- Closes the ring-shaped liquid gallery above a spinning spray disc, and lets the liquid out evenly all round.
- Datum: underside of the nozzle body, on the disc's axis; z up (mm).
- Nozzle body: a recess 73 across and 1.5 deep, with a shoulder down to 71. The gallery's flat roof is at z = 4, and its inner edge is 34 across.
- Feed: up to 8 L/min of spray liquid, from above at 31 mm radius.
- Below: the disc's teeth reach z = -2 and turn at 12,000 rpm. Its 10.8 mm hub comes up to z = 0, and a 7 mm spindle passes through.
- Liquid must land near the middle of the disc. Farm chemicals; 600 a year.

Liquid arrives at one point and must leave all round, so something has to hold it back until the gallery is full. A thin ring with a raised inner lip does this.

The plate is 72.9 mm across and 1.5 mm thick. It fills the recess flush and keeps 2 mm from the disc's teeth. The lip is 2 mm wide and rises to z = 3.4, which leaves a slit of 0.6 mm under the roof. At 8 L/min the liquid leaves through π x 34 x 0.6 = 64 mm² at about 2 m/s. It flows round the gallery nearly as fast, so how even the curtain is must be tested.

The bore is 34 mm, in line with the roof's edge. At full flow the liquid shoots inward: it crosses the 13.5 mm to the spindle in about 7 ms, falls only 0.2 mm on the way, and strikes the spindle just above the hub. There it splashes up as well as down, so a test at full flow must show that it lands near the hub and stays out of the motor above. At a trickle it drops from the lip, 17 mm from the axis. The disc spreads what lands on it outward.

The slit depends on the lip's height, so I turn the ring from 6061 bar, which holds that better than a thin moulding. It is anodised and glued in.

The model, in build123d:

```python
"""Distributor. The nozzle body's underside, the brief's z = 0, lies at z = -279 here."""

from functools import cache
from build123d import *

NOZZLE_Z0 = -279
GALLERY_Z = -275
RING_SEAT_D = 73
RING_T = 1.5
WEIR_D = 34
WEIR_SLIT = 0.6


def turned(*profile):
    """A solid of revolution about Z through (radius, z) corners."""
    with BuildPart() as part:
        with BuildSketch(Plane.XZ):
            Polygon(*profile, align=None)
        revolve(axis=Axis.Z)
    return part.part


def distributor_profile():
    r, bore, floor, crest = RING_SEAT_D / 2 - 0.05, WEIR_D / 2, NOZZLE_Z0 + RING_T, GALLERY_Z - WEIR_SLIT
    return [(bore, NOZZLE_Z0), (r, NOZZLE_Z0), (r, floor), (bore + 2, floor), (bore + 2, crest), (bore, crest)]


@cache
def make_distributor():
    """Closes the gallery: the liquid spills over its lip, all round, onto the middle of the disc"""
    return turned(*distributor_profile())


result = make_distributor()
```
